Each gripper has two of these swinging jaws, 6,000 a year from one tool that serves both sides. From the pivot, which turns on a 5 × 8.3 bush in an 8.5 mm slot, a piston pushes outward with 55 N on a 3.8 mm wide steel strip, 15 to 16.2 mm up; a 4 mm inductive switch above the lever, 0.5 mm outboard, senses the strip's top leg; a finger takes M3 screws 9 and 15 mm down, with the tip at 20; and the opposite jaw's pivot is 24 mm inboard. The jaws must keep each other at one angle and pass 60 N between them if one finger is blocked, from 8° open to 2° past parallel, where a pad 6.4 inboard and 3.2 up stops the arm. On the line midway between the pivots, a 7.8 mm spring presses both arms down with 34 N and a 3.2 mm spring passes through; the body ends 4 mm outboard and 4 mm below the pivot, and it works at 5 to 90 °C.

One moulding has to be lever, finger seat and gear. PPS-GF40 stays stiff and keeps its size when damp, and it can be moulded round the bush and strip.

To serve both sides, the inner arm has a tooth on one half of its width and a fork on the other. Turned round, the same jaw meshes with itself. The teeth are module 1.5 stubs at 12 mm radius, with 0.6 mm root fillets. A 3.6 mm gap between tooth and fork lets the small spring through.

A rounded ridge 10 mm inboard carries the return spring. The arm's underside is sloped 8°, so it lies level and 0.1 mm inside the body when open.

The lever is 4 mm thick, with two flutes and a rib that even out the wall. Just above the hub it sees about 39 MPa. The finger seat is 4.8 × 8 mm with two 3.4 mm holes.

The model, in build123d:

```python
"""Jaw."""

from math import acos, cos, pi, radians, sin, tan
from build123d import *

DRAFT = 0.5  # degrees, on long moulded faces
INSIDE_R = 0.4  # in the corners of the arm's cored pocket
WIDTH = 32
M3_CLEAR, HEAD_SEAT_D = 3.4, 5.8  # clearance hole and head seat for ISO 4762 M3, whose head is 5.5, or 5.68 knurled
PIVOT_PITCH = 24
OPEN_ANGLE = 8
JAW_W, JAW_T, JAW_L = 8, 4.8, 20
JAW_BACK = (WIDTH - PIVOT_PITCH) / 2
JAW_FACE = JAW_BACK - JAW_T
JAW_EDGE_R = 0.3  # round the finger seat
FINGER_HOLE_END, FINGER_HOLE_PITCH, FINGER_SEAT_DEPTH, FINGER_ROOT_R = 5, 6, 0.25, 1
LEVER_L = 17.2
LEVER_KNEE, LEVER_ROOT_R = 8.5, 2.5  # the lever thickens from here down to the arm
ARM_TOP, ARM_UNDER = 3, 3.9  # from the pivot; the underside lies level when the jaw is open
ARM_CORE_X, ARM_CORE_L, ARM_CORE_W, ARM_CORE_R, ARM_CORE_FLOOR = -5.1, 2.6, 3, 1, -1
SEAT_REACH, SEAT_TOP, SEAT_R = 10, 2.6, 2  # a rounded ridge across the arm carries the return spring
SEAT_START, SEAT_RISE, SEAT_FALL = 7.4, 12, 3  # its recess begins here; degrees up to the ridge and down from it
FLUTES_W, RIB_W, FLUTE_R, FLUTE_TOP, FLUTE_END = 5, 1, 1.6, 16, -6
FLUTE_FLOOR, FLUTE_ROOT_FLOOR, HUB_R = 2, 1.8, 3.5
MODULE, PRESSURE_ANGLE, BACKLASH = 1.5, 20, 0.25
PITCH_R = PIVOT_PITCH / 2
ADDENDUM, DEDENDUM = 1.3, 1.6  # stub teeth
TIP_R, ROOT_R, FLANK_R = PITCH_R + ADDENDUM, PITCH_R - DEDENDUM, PITCH_R - MODULE / 3
TOOTH_LEAN, TOOTH_FLARE = 1, 6  # degrees: above the arm's line, and of the tooth's foot
MESH_FILLET = 0.4 * MODULE  # root radius of the tooth and of the fork's prongs
FORK_REACH = 12.6
MESH_GAP, MESH_GAP_END, MESH_GAP_R = 3.6, 9.8, 1.5  # the pressure spring passes between tooth and fork
STRIP_T, STRIP_W, STRIP_BEND_R = 0.3, 3.8, 0.5
STRIP_SPAN, STRIP_TOP_LEG, STRIP_LOW_LEG = 7, 1.2, 1.4
STRIP_HOOK = 10  # degrees past square: the lower leg anchors the strip in the moulding
STRIP_PLACE = Pos(0, 0, LEVER_L - STRIP_SPAN / 2)
BUSH_D, BUSH_L = 5, 8.3  # longer than the jaw is wide, so it takes the side thrust
BUSH_BAND = (5.3, 5)  # diameter and length of its knurl
BAND_RAMP = 0.4


def slope(angle):
    return tan(radians(angle))


def banded_rod(diameter, length, band):
    """The outside of a bush or sleeve, along z about its middle; the band keys it into the moulding."""
    band_d, band_l = band
    with BuildPart() as rod:
        with BuildSketch(Plane.XZ):
            Polygon(
                (0, 0), (band_d / 2, 0), (band_d / 2, band_l / 2), (diameter / 2, band_l / 2 + BAND_RAMP), (diameter / 2, length / 2), (0, length / 2),
                align=None,
            )
            mirror(about=Plane.XZ)
        revolve(axis=Axis.Z)
    return rod.part


def flank(radius, side, gap=False):
    """A point on the involute flank of the tooth, or of the fork's gap; side is 1 above its middle and -1 below."""
    involute = lambda angle: tan(angle) - angle
    pressure = radians(PRESSURE_ANGLE)
    roll = involute(acos(PITCH_R * cos(pressure) / radius)) - involute(pressure)
    extra = roll + BACKLASH / 4 / PITCH_R
    half = pi * MODULE / 4 / PITCH_R + (extra if gap else -extra)
    angle = radians(TOOTH_LEAN) + side * half
    return Vector(-radius * cos(angle), radius * sin(angle))


def tooth_outline(gap=False):
    """Outline of the tooth on a strip of its arm, or of the gap that takes the other jaw's tooth; both have rounded roots."""
    reach = TIP_R + gap * MODULE / 3
    with BuildSketch() as tooth:
        with BuildLine():
            feet, tips = [], []
            for side in (1, -1):
                start, middle, tip = (flank(radius, side, gap) for radius in (FLANK_R, (FLANK_R + reach) / 2, reach))
                run = -ROOT_R - start.X
                foot = start + Vector(run, run * slope(side * TOOTH_FLARE * (-1 if gap else 1) - TOOTH_LEAN))
                Line(foot, start)
                ThreePointArc(start, middle, tip)
                feet.append(foot)
                tips.append(tip)
            Line(*feet)
            Line(*tips)
        make_face()
        if not gap:
            with Locations((feet[0] + feet[1]) / 2):
                Rectangle(MESH_FILLET, (feet[0] - feet[1]).length + 2 * MESH_FILLET, align=(Align.MIN, Align.CENTER))
        fillet([tooth.vertices().sort_by_distance(foot)[0] for foot in feet], MESH_FILLET)
    return tooth.sketch


def make_lever_strip():
    """A channel: its web faces the piston and its top leg the sensor. The origin is the middle of the web's inner face."""
    half = STRIP_SPAN / 2
    hook = (STRIP_LOW_LEG * cos(radians(STRIP_HOOK)), STRIP_LOW_LEG * sin(radians(STRIP_HOOK)) - half)
    with BuildPart() as strip:
        with BuildSketch(Plane.XZ):
            with BuildLine():
                FilletPolyline(hook, (0, -half), (0, half), (STRIP_TOP_LEG, half), radius=STRIP_BEND_R)
                offset(amount=STRIP_T, side=Side.LEFT)
            make_face()
        extrude(amount=STRIP_W / 2, both=True)
    return strip.part


arm_under = lambda x: -ARM_UNDER / cos(radians(OPEN_ANGLE)) - x * slope(OPEN_ANGLE)
arm_over = lambda x: ARM_TOP + x * slope(DRAFT)
seat = lambda x: SEAT_TOP - abs(x + SEAT_REACH) * slope(SEAT_RISE if x > -SEAT_REACH else SEAT_FALL)
strip, bush_room = make_lever_strip(), banded_rod(BUSH_D, BUSH_L, BUSH_BAND)
with BuildPart() as jaw:
    # Finger seat, lever, and inner arm with the return spring's seat
    with BuildSketch(Plane.XZ) as outline:
        finger_root, lever_root = (JAW_FACE, arm_under(JAW_FACE)), (JAW_FACE, arm_over(JAW_FACE))
        Polygon(
            (JAW_BACK, -JAW_L), (JAW_BACK, LEVER_L), (0, LEVER_L), (0, LEVER_KNEE), lever_root,
            (-SEAT_START, arm_over(-SEAT_START)), *[(-x, seat(-x)) for x in (SEAT_START, SEAT_REACH, ROOT_R)],
            (-ROOT_R, arm_under(-ROOT_R)), finger_root, (JAW_FACE, JAW_T * slope(DRAFT) - JAW_L),
            align=None,
        )
        for corner, radius in ((finger_root, FINGER_ROOT_R), (lever_root, LEVER_ROOT_R), ((0, LEVER_L), STRIP_BEND_R), ((-SEAT_REACH, SEAT_TOP), SEAT_R)):
            fillet(outline.vertices().sort_by_distance(corner)[0], radius)
    extrude(amount=JAW_W / 2, both=True)

    # Tooth on the front half of the arm and fork on the back half, so one jaw serves for both sides
    with BuildSketch(Plane.XZ):
        add(tooth_outline())
    extrude(amount=JAW_W / 2)
    with BuildSketch(Plane.XZ):
        Polygon(*[(x, seat(x)) for x in (-ROOT_R, -FORK_REACH)], *[(x, arm_under(x)) for x in (-FORK_REACH, -ROOT_R)], align=None)
        add(tooth_outline(gap=True), mode=Mode.SUBTRACT)
    extrude(amount=-JAW_W / 2)

    # The sides draw in from the outer face, and a gap parts tooth and fork
    with BuildSketch() as plan:
        with Locations((JAW_BACK, 0)):
            Trapezoid(JAW_W, JAW_BACK + TIP_R, 90 - DRAFT, rotation=90, align=(Align.CENTER, Align.MIN))
        with Locations((-TIP_R, 0)):
            Trapezoid(MESH_GAP, TIP_R - MESH_GAP_END, 90 - DRAFT, rotation=-90, align=(Align.CENTER, Align.MIN), mode=Mode.SUBTRACT)
        fillet(plan.vertices().filter_by_position(Axis.X, -ROOT_R, -SEAT_START), MESH_GAP_R)
    extrude(amount=JAW_L, both=True, mode=Mode.INTERSECT)
    finger_face = jaw.faces().sort_by_distance((JAW_FACE, 0, -JAW_L / 2))[0]
    fillet(finger_face.edges().sort_by(Axis.Z)[:3], JAW_EDGE_R)

    # Two flutes with a rib between them; their floor steps round the hub
    with BuildPart(mode=Mode.SUBTRACT):
        with BuildSketch(Plane.YZ.offset(JAW_BACK)):
            with Locations((0, (FLUTE_TOP + FLUTE_END) / 2)):
                RectangleRounded(FLUTES_W, FLUTE_TOP - FLUTE_END, FLUTE_R)
                Rectangle(RIB_W, FLUTE_TOP - FLUTE_END, mode=Mode.SUBTRACT)
        extrude(amount=-JAW_BACK, taper=DRAFT)
        with BuildSketch(Plane.XZ):
            Polygon(
                (JAW_FACE, -JAW_L), (FLUTE_ROOT_FLOOR, -JAW_L), (FLUTE_ROOT_FLOOR, HUB_R), (FLUTE_FLOOR, LEVER_KNEE), (FLUTE_FLOOR, LEVER_L), (JAW_FACE, LEVER_L),
                align=None,
            )
            Circle(HUB_R)
        extrude(amount=JAW_W / 2, both=True, mode=Mode.SUBTRACT)

    # Finger holes with their head seats
    with Locations(Plane.YZ.offset(JAW_BACK)):
        with Locations(*[(0, FINGER_HOLE_END + k * FINGER_HOLE_PITCH - JAW_L) for k in range(2)]):
            CounterBoreHole(M3_CLEAR / 2, HEAD_SEAT_D / 2, FINGER_SEAT_DEPTH, depth=JAW_T)

    # The arm is cored out from above
    with BuildSketch(Plane.XY.offset(LEVER_KNEE)):
        with Locations((ARM_CORE_X, 0)):
            RectangleRounded(ARM_CORE_L, ARM_CORE_W, ARM_CORE_R)
    extrude(amount=ARM_CORE_FLOOR - LEVER_KNEE, taper=DRAFT, mode=Mode.SUBTRACT)
    fillet(jaw.faces().sort_by_distance((ARM_CORE_X, 0, ARM_CORE_FLOOR))[0].edges(), INSIDE_R)

    # Room of the moulded-in bush and strip
    with Locations(Plane.XZ):
        add(bush_room, mode=Mode.SUBTRACT)
    with Locations(STRIP_PLACE):
        add(strip, mode=Mode.SUBTRACT)

result = jaw.part
```
